Please design the lower shell of a hand-held tape cleaner, 200,000 a year. Datum: tool axis, y back from the wiping face, z = 0 at mid thickness. The upper shell closes on it at z = −1.5, for good.

It carries two reels, 38 across and 7.2 thick, bore 3.96, centred on z = 0 at (−19.5, 131.3) and (−19.5, 174.5). Between radii 8 and 12, the first's underside lies at z = −4.9; beyond, a rim reaches −6. A gear, bore 3.86 and 1.8 thick, turns above this reel on the same axis, from z = 3.75. A roller, bore 3.4 and 7.2 long, turns at (1.8, 165.5). A pawl, 2.4 thick, lies under the reels, with a 3.9 bore at (−9.5, 151.5) and a 1.9 slot at (−11.9, 160.2).

A slider moves 12 mm back: front (the nozzle) 7.2 x 9.6, ending at y = 40.5, then a stem: a blade 1.7 x 6, a collar 5.6 x 6 at y = 62, and a 2.7 rod through a 4 mm spring seated at y = 96. A rack on the rod's end starts at y = 101.3, where the shells must stop it when the spring brings it back. Its rear foot, 1 wide, slides at x = 2.1, z = −3.75. Rear stop: 30 N; spring: 9.6 N; both shared with the upper shell. Tape left must be visible.

The tape must be visible and the shell needs many posts and ribs, so I mould it in clear ABS with a 1.2 wall and everything drawn along z.

Posts of 3.8 carry the reels, the gear and the pawl. They reach z = 6.2, so the upper shell can steady them, and are cored from both ends to avoid sink marks. A ring under each reel keeps it off the floor. The roller's pin is 3.2 thick and ends in a dowel for the upper shell, so it is held at both ends.

The rear stop is a wall at y = 52.5, 1 thick, across the neck's 7.7 of inside width. Its half of the load, 15 N, acts about 0.8 from the root: 15 x 0.8/(7.7 x 1²/6) = 9 MPa. Two buttresses behind it also guide the slider.

The spring's seat is tied to a second wall, which stops the rack, and the rod runs through both with 0.15 of clearance. Four hooks catch the upper shell's at mid height, and square dowels bite in round seats.

CAD program (CadQuery, mm):

```python
"""Case bottom."""

import math
import cadquery as cq

length, thick, wall, edge_r, seam = 197, 15, 1.2, 0.8, -1.5
draft, rib_draft, rib_t, play = 1, 0.5, 1, 0.15
crush = 0.2
right, left, lobe_r, heel_r, shoulder_angle, blend_r = 7, -42, 22.5, 26, 30, 10
neck_w, neck_h, mouth_y, ramp_y0, ramp_y1 = 10.2, 12.4, 33.5, 89.5, 98
scoop_y, scoop_r, scoop_depth = 152.5, 75, 3
eye_at, eye_d, eye_r, eye_h, eye_pins = (0.5, 190.5), 3, 4.5, 8, [(2.9, 186.5), (-3.5, 192.9)]
post_d, post_top, dowel_d, dowel_l, boss_at = 3.8, 6.2, 1.8, 2.5, [(-10.5, 106.5), (-9.5, 151.5)]
side_boss_at, side_boss_d, side_pin_d = (5.3, 99.6), 3, 1.5
hook_t, barb, barb_l, window_l = 1, 0.5, 1.6, 1.5
waist_x, waist_y, waist_hook_w, neck_hook_y = -33.3, 151.3, 2.2, 60.2
hooks = [*[(waist_x, waist_y - 3 * way, way, waist_hook_w) for way in (1, -1)],  # x, y, the way that the top's barb points, width
         *[(x, neck_hook_y, -1, 1.2) for x in (-1.65, 1.65)]]
gear_ring_r = 9
mid, ceiling, neck_ceiling = thick / 2, thick / 2 - wall, neck_h / 2 - wall
take_up_at, supply_at = (-19.5, 131.3), (-19.5, 174.5)
reel_h = 7.2
drum_r = 12.5
dish_z = 4.9
pawl_at = boss_at[1]
pawl_line_r = 15.05
pawl_h = 2.4
pawl_tail = 9
pawl_way = cq.Vector(*pawl_at) - cq.Vector(*take_up_at)
pawl_l = math.sqrt(pawl_way.Length ** 2 - pawl_line_r ** 2)  # its arm is a tangent to the ratchet wheel
pawl_angle = math.degrees(math.atan2(pawl_way.y, pawl_way.x) - math.atan2(pawl_l, pawl_line_r))
pawl_place = cq.Location((*pawl_at, -ceiling), (0, 0, 1), pawl_angle - 90)
gear_z = 3.75
guide_roller_at = (1.8, 165.5)
roller_pin = 3.2
pin_head_d = 4.6
stroke = 12
blade_w = 1.7
collar_h = 6
spring_y = 63.5
spring_d = 4
rod_d = 2.7
seat_y = 96
seat_w = 4.8
plate_y0 = 101.3
spine_x = 2.1
spine_y1 = 137
nozzle_end = 40.5
tube_w = 7.2


def tan(degrees):
    return math.tan(math.radians(degrees))


def rib(x, y0, y1, root, tip, w=rib_t):
    """A drafted rib along y, from the height of its root to that of its tip."""
    return cq.Workplane("XY", origin=(x, (y0 + y1) / 2, root)).rect(w, y1 - y0).extrude(tip - root, taper=rib_draft)


def ring(at, r, root, tip, t=rib_t):
    """A drafted ring rib of inner radius r."""
    lean = abs(tip - root) * tan(rib_draft)
    return (
        cq.Workplane("XZ")
        .polyline([(r, root), (r + t, root), (r + t - lean, tip), (r + lean if r else 0, tip)])
        .close()
        .revolve(360, (0, 0, 0), (0, 1, 0))
        .translate((*at, 0))
    )


def post(at, d, root, tip):
    """A drafted post, or a cored hole."""
    return ring(at, 0, root, tip, d / 2)


def pin(at, d, z0, z1):
    """A straight pin, or the seat for one."""
    return cq.Workplane("XY", origin=(*at, min(z0, z1))).circle(d / 2).extrude(abs(z1 - z0))


def dowel(at, root, tip, d=dowel_d):
    """A square pin whose corners crush in a round seat."""
    return (
        cq.Workplane("XY", origin=(*at, root))
        .polygon(4, d + crush)
        .extrude(tip - root)
        .faces(">Z")
        .edges()
        .chamfer(crush)
    )


def case_body(side, inset=0):
    """The top (1) or bottom (-1) half as a solid; with an inset, the room inside it."""
    lobe_y = take_up_at[1] - lobe_r * tan(45 - shoulder_angle / 2)
    shoulder_y = lobe_y + (left + neck_w / 2) * tan(shoulder_angle)
    front = mouth_y - 3 * inset
    corners = {(neck_w / 2, front): 0, (neck_w / 2, ramp_y0): blend_r, (right, ramp_y1): blend_r, (right, length): heel_r,
               (left, length): lobe_r, (left, lobe_y): lobe_r, (-neck_w / 2, shoulder_y): blend_r, (-neck_w / 2, front): 0}
    plan = cq.Wire.makePolygon([cq.Vector(x, y, seam) for x, y in corners], close=True)
    for corner, r in corners.items():
        if r:
            plan = plan.fillet2D(r, cq.selectors.NearestToPointSelector((*corner, seam)).filter(plan.Vertices()))
    if inset:
        plan = plan.offset2D(-inset, "intersection")[0]
    body = cq.Workplane("XY").add(plan).toPending().extrude(side * thick, taper=draft)

    # the neck is thinner than the body
    low, high = side * (neck_h / 2 - inset), side * (mid - inset)
    step = (
        cq.Workplane("YZ", origin=(-length, 0, 0))
        .polyline([(0, low), (ramp_y0, low), (ramp_y1, high), (2 * length, high), (2 * length, -low), (0, -low)])
        .close()
        .extrude(2 * length)
        .edges(cq.selectors.BoxSelector((-1, ramp_y0 - 1, -thick), (1, ramp_y1 + 1, thick)))
        .fillet(blend_r / 2)
    )
    body = body.intersect(step)

    flats = [f for f in body.faces().vals() if side * f.normalAt().z > 0.9]
    edges = [e for f in flats for e in f.Edges()]
    rim = [e for e in edges if sum(e.isSame(other) for other in edges) == 1 and e.Center().y > mouth_y + 1]
    body = body.newObject(rim).fillet(wall / 4 if inset else edge_r)

    # finger scoop between the lobes
    out, along = cq.Vector(-1, 0, side).normalized(), cq.Vector(1, 0, side).normalized()
    centre = cq.Vector(left, scoop_y, side * mid) + out * (scoop_r - scoop_depth)
    scoop = cq.Workplane(cq.Plane(centre - along * thick, out, along)).circle(scoop_r + inset).extrude(2 * thick)
    return body.cut(scoop)


def hook(side, x, y, way, w):
    """One of two hooks, one from each half, that catch each other at mid height."""
    root = (neck_ceiling if y < ramp_y0 else ceiling) + wall / 2
    section = [(0.2, root), (0.2, -play / 2), (barb, -play / 2), (barb, -0.4), (0, -barb_l), (0.1 - hook_t, -barb_l), (-hook_t, root)]
    return (
        cq.Workplane("YZ", origin=(x - w, 0, 0))
        .polyline([(y + way * side * (u - 0.6 * barb), side * v) for u, v in section])
        .close()
        .extrude(2 * w)
        .intersect(rib(x, y - 2 * hook_t, y + 2 * hook_t, side * root, -side * barb_l, w))
    )


def hook_window(side, x, y, way, w):
    """The opening through which the mould forms a hook's barb."""
    back = y - way * side * 0.6 * barb
    return rib(x, *sorted((back, back + way * side * window_l)), side * mid, -side * play / 2, w + 2 * play)


def case_half(side):
    """What the halves have in common: lanyard eye, shell, hooks, and what guides and stops the stem."""
    half = (
        cq.Workplane("XY", origin=(eye_at[0] - eye_r, eye_at[1] - eye_r, seam))
        .rect(2 * eye_r, 2 * eye_r)
        .offset2D(eye_r)
        .extrude(side * eye_h / 2 - seam, taper=draft)
        .faces(">Z" if side > 0 else "<Z")
        .edges()
        .fillet(edge_r / 2)
        .cut(post(eye_at, eye_d, side * eye_h / 2, seam))
        .union(case_body(side))
        .cut(case_body(side, wall))
    )
    for place in hooks:
        half = half.union(hook(side, *place))
    for place in hooks:
        half = half.cut(hook_window(side, *place))
    root = side * (neck_ceiling + wall / 2)
    # The slider bears on two pads at the mouth, and 19 behind them, where the stem's blade runs between the buttresses of the nozzle's stop
    stop_y = nozzle_end + stroke
    half = half.union(rib(0, stop_y, stop_y + rib_t, root, side * (collar_h / 2 + play), neck_w - wall))
    for way in (-1, 1):
        half = half.union(rib(way * ((tube_w + rib_t) / 2 + 0.1), mouth_y + 0.5, mouth_y + 3, root, seam))
        half = half.union(rib(way * ((blade_w + rib_t) / 2 + 0.1), stop_y + rib_t / 2, neck_hook_y - 3, root, side * (collar_h / 2 - 1)))
    half = half.union(rib(0, spring_y - 1, ramp_y0, root, side * (collar_h / 2 + play)))
    # Two tied walls that the rod runs through: the return spring's seat, and the rack's front stop
    root = side * (ceiling + wall / 4)
    for y in (seat_y, plate_y0 - wall):
        half = half.union(rib(0, y, y + wall, root, side * play / 2, seat_w))
    half = half.union(rib(0, seat_y + wall / 2, plate_y0 - wall / 2, root, side * spring_d / 2))
    rod_way = cq.Workplane("ZX", origin=(0, seat_y, 0)).circle(rod_d / 2 + play).extrude(plate_y0 - seat_y)
    # a lead-in for the spring's end
    lead_in = (
        cq.Workplane("YZ", origin=(-seat_w / 2, 0, 0))
        .moveTo(seat_y + wall / 2, 0)
        .lineTo(seat_y - wall / 2, wall / tan(35))
        .lineTo(seat_y - wall / 2, -wall / tan(35))
        .close()
        .extrude(seat_w)
    )
    return half.cut(rod_way).cut(lead_in).union(post(side_boss_at, side_boss_d, root, seam))


root, under_flange = -ceiling - wall / 2, -reel_h / 2 - play
posts = [take_up_at, supply_at, *boss_at]
bottom = (
    case_half(-1)
    .union(ring(take_up_at, gear_ring_r, root, -dish_z - play))
    .union(post((-pawl_tail, 0), dowel_d, -wall / 2, pawl_h).val().moved(pawl_place))
    .union(ring(supply_at, drum_r - rib_t, root, under_flange))
    .union(rib(spine_x, plate_y0 - wall / 2, spine_y1 + stroke, root, -gear_z - play))  # under the rack's spine
    .union(post(guide_roller_at, pin_head_d, root, under_flange))
    .union(post(guide_roller_at, roller_pin, under_flange, -under_flange))
    .union(dowel(guide_roller_at, -under_flange, post_top))
    .cut(post(guide_roller_at, dowel_d - 0.4, -mid, seam))
)
for at in posts:
    bottom = bottom.union(post(at, post_d, root, post_top))
for at in posts:  # cored from both ends, with a straight seat for the dowel
    bottom = (
        bottom.cut(pin(at, dowel_d, post_top, post_top - dowel_l))
        .cut(post(at, dowel_d, post_top - dowel_l, 0))
        .cut(post(at, dowel_d, -mid, seam))
    )
for at in eye_pins:
    bottom = bottom.union(dowel(at, seam, seam + dowel_l))

result = bottom.union(dowel(side_boss_at, seam, seam + dowel_l, side_pin_d))
```
